Large hinge pins on a ship's launch frame have a head at one end. The other end needs something removable that stops the pin from creeping out. Nine a year.

- The pin is 159.8 diameter in a 160 bore. Its end stands 0.5 proud of the lug's face.
- There is an M24 thread in the middle of the end, 48 deep.
- Two 6.6 holes, left from machining, lie beside the bore at 93 radius and should not stay open to spray.
- The smallest lug is 280 across at the pin.
- The heaviest pin weighs about 130 kg. Side thrust of the joint goes into the fork, not into the pin.
- Salt water; the joint must open again after years.

A thick washer held by one M24 bolt is the simplest stop. It is turned from stainless 316, because a rusted cap would defeat its purpose of coming off.

At 210 diameter it overlaps the bore by 25 mm all round. It also covers the two machining holes, which reach out to 96 radius, and stays well inside the smallest lug.

The bolt clamps it to the pin's end, and the pin's 0.5 mm projection keeps it from clamping the lug. The 20 mm thickness is ample for the pin's weight. The bore is 26 for the bolt, and all four edges are chamfered by 1 for safe handling.

CAD program (CadQuery, mm):

```python
"""Pin cap."""

import cadquery as cq

CLEAR = {3: 3.4, 6: 6.6, 8: 9, 12: 13.5, 16: 17.5, 20: 22, 24: 26}
MAIN_CAP = 210
MAIN_HEAD_T = 20


def ring(inner, outer, length, edge=1):
    """A turned sleeve from z = 0, with its four edges chamfered."""
    return (
        cq.Workplane("XY")
        .circle(outer / 2)
        .circle(inner / 2)
        .extrude(length)
        .faces("<Z or >Z")
        .edges()
        .chamfer(edge)
    )


def make_pin_cap():
    return ring(CLEAR[24], MAIN_CAP, MAIN_HEAD_T)


result = make_pin_cap()
```
